Cables and air hoses run down through the hollow input shaft of a robot's shoulder reducer. The shaft spins at up to 3,830 rpm and must never touch them. Design the guide that stands still between the two.

Heights are from the top face of a fixed aluminium deck, downward:
- The deck is 6 mm thick, with a 27.5 mm hole on the shaft's axis.
- A pulley and the shaft, both with a 29 mm bore, spin from 8 mm to 74 mm below the datum.
- Twelve lines pass through, bundled to about 19 mm. They twist 225° each way. A connector 14.5 mm across must pass during threading.
- The guide is fitted from above and held only by the deck.

Need: 300 a year, in a dry, closed space.

Everything happens between a 29 mm spinning bore and a moving bundle, so the wall must be thin and run true. I turn the tube from 303 stainless, which machines cleanly and is stiff at a wall of about 1 mm.

The shank is 27.45 mm outside, leaving nearly 0.8 mm to the spinning shaft all round. The bore is 25.5 mm, which gives the 19 mm bundle room to twist and lets the connector through. A PTFE lining keeps the jackets from wearing.

A head 32.5 mm across and 1.5 mm thick rests on the deck and sets the height. The 0.05 mm of play in the deck's hole is filled with retaining compound, so no screws are needed.

The shank is 80 mm long and ends 6 mm beyond the shaft, so the lines leave it clear of the spinning edge. Both mouths are chamfered inside.

The part in build123d (millimetres):

```python
"""Shoulder tube. Keeps the harness off the spinning input shaft; its bore is lined with PTFE"""

from build123d import *

SHOULDER_TUBE = (27.5, 25.5, 80)
TUBE_HEAD = 1.5
TUBE_PLAY, TUBE_MOUTH = 0.05, 0.3  # gap for the retaining compound; chamfer of the lower mouth


def turned(*corners):
    """Adds a body of revolution about z, from its (radius, z) corners."""
    with BuildSketch(Plane.XZ) as half:
        Polygon(*corners, align=None)
    revolve(half.sketch, Axis.Z)


def cable_tube_section(size):
    outer, bore, length = size[0] / 2, size[1] / 2, size[2]
    head, shank = outer + 2.5, outer - TUBE_PLAY / 2
    return [(bore + TUBE_MOUTH, -length), (shank, -length), (shank, 0), (head, 0), (head, TUBE_HEAD), (bore + 1, TUBE_HEAD), (bore, TUBE_HEAD - 1), (bore, TUBE_MOUTH - length)]


with BuildPart() as tube:
    turned(*cable_tube_section(SHOULDER_TUBE))

result = tube.part
```
